This part is the moving half of a small robot's wrist and carries the servo that rolls the hand. The datum is the point where the wrist axis crosses the hand's roll axis. At 12.5 mm to one side stands the driving horn's face, with M2 holes on a 12 mm circle; at 12.5 mm to the other, a bearing for an M3 pivot screw, whose lock nut is 4 mm high. The roll servo's case is 23 x 12 mm and reaches 16.7 mm behind its ears. The ears' front face lies 10.5 mm ahead of the datum, with holes 8.5 mm above and 19.3 mm below the roll axis. The hand asks 0.2 N m of the wrist; the wrist servo stalls at 0.6 N m. Ten are needed a year, indoors.

The servo's body has to cross the wrist axis, so the part is a U with the servo inside it. Horn and bearing set its width at 25 mm. In 1.5 mm sheet that leaves 22 mm inside, enough for the 12 mm case and, on the pivot side, the 4 mm nut with 1 mm to spare.

The servo's ears lie against the back of the web. Its window is 23.5 x 12.5 mm, and the web is 37 mm tall, which leaves over 3 mm of metal beyond each ear hole. Both cheeks are rounded at 9 mm about the wrist axis.

Two screws join the horn to one cheek; at stall each carries 600 / 12 = 50 N. Their heads are inside the U, so the other cheek has two 3.4 mm holes for the driver.

5052 aluminium is laser-cut and folded twice, with no machining afterwards.

The part in CadQuery (millimetres):

```python
"""Wrist yoke."""

import math
import cadquery as cq

WRIST_SHEET = 1.5  # the yoke's thickness
CLEAR_M2 = 2.2
CLEAR_M3 = 3.4
# the coreless servo
LENGTH, WIDTH, HOLE_PITCH, NOSE, HORN_CIRCLE, PLAY = 23, 12, 27.8, 6.1, 12, 0.5
YOKE_HALF, YOKE_FACE, YOKE_Z, YOKE_R, YOKE_HEEL = 12.5, 12, (-24, 13), 9, 5


def side(y):
    """The side view's plane at y; it extrudes toward -y."""
    return cq.Workplane("XZ", origin=(0, y, 0))


def belt(plane, *wheels):
    """The outline that runs anticlockwise round circles (x, y, r): r = 0 is a corner."""
    ways = []
    for (x0, y0, r0), (x1, y1, r1) in zip(wheels, wheels[1:] + wheels[:1]):
        ways.append(math.atan2(y1 - y0, x1 - x0) + math.asin((r0 - r1) / math.hypot(x1 - x0, y1 - y0)))
    rim = lambda w, a: (w[0] + w[2] * math.sin(a), w[1] - w[2] * math.cos(a))
    outline = plane.moveTo(*rim(wheels[0], ways[-1]))
    for k, wheel in enumerate(wheels):
        come, go = ways[k - 1], ways[k]
        if k:
            outline = outline.lineTo(*rim(wheel, come))
        if wheel[2]:
            sweep = (go - come) % math.tau
            outline = outline.threePointArc(rim(wheel, come + sweep / 2), rim(wheel, go))
    return outline.close()


t, (low, high) = WRIST_SHEET, YOKE_Z
fold = YOKE_FACE - 2 * t
bend = YOKE_HALF - 2 * t  # the bends' centres lie at (fold, +-bend)
inner, outer = t * math.sqrt(0.5), 2 * t * math.sqrt(0.5)

yoke = (
    cq.Workplane("XY", origin=(0, 0, low))
    .moveTo(fold, -YOKE_HALF)
    .threePointArc((fold + outer, -bend - outer), (YOKE_FACE, -bend))
    .lineTo(YOKE_FACE, bend)
    .threePointArc((fold + outer, bend + outer), (fold, YOKE_HALF))
    .lineTo(fold, YOKE_HALF - t)
    .threePointArc((fold + inner, bend + inner), (fold + t, bend))
    .lineTo(fold + t, -bend)
    .threePointArc((fold + inner, -bend - inner), (fold, t - YOKE_HALF))
    .close()
    .extrude(high - low)
)

for y, centre in ((t - YOKE_HALF, 4.5), (YOKE_HALF, CLEAR_M3)):
    cheek = belt(side(y), (fold, low, 0), (fold, high, 0), (0, 0, YOKE_R), (YOKE_HEEL, low + 4, 4)).extrude(t)
    # the horn's screws in the near cheek; the pivot and room for the driver in the far one
    pivot = side(y).circle(centre / 2).extrude(t)
    screws = (
        side(y)
        .pushPoints([(0, HORN_CIRCLE / 2), (0, -HORN_CIRCLE / 2)])
        .circle((CLEAR_M2 if y < 0 else CLEAR_M3) / 2)
        .extrude(t)
    )
    yoke = yoke.union(cheek.cut(pivot).cut(screws))

# the window and the ear holes of the servo
servo_centre = (YOKE_FACE, 0, NOSE - LENGTH / 2)
window = cq.Workplane("YZ", origin=servo_centre).rect(WIDTH + PLAY, LENGTH + PLAY).extrude(-t)
ear_holes = (
    cq.Workplane("YZ", origin=servo_centre)
    .pushPoints([(0, -HOLE_PITCH / 2), (0, HOLE_PITCH / 2)])
    .circle(CLEAR_M2 / 2)
    .extrude(-t)
)

result = yoke.cut(window).cut(ear_holes)
```
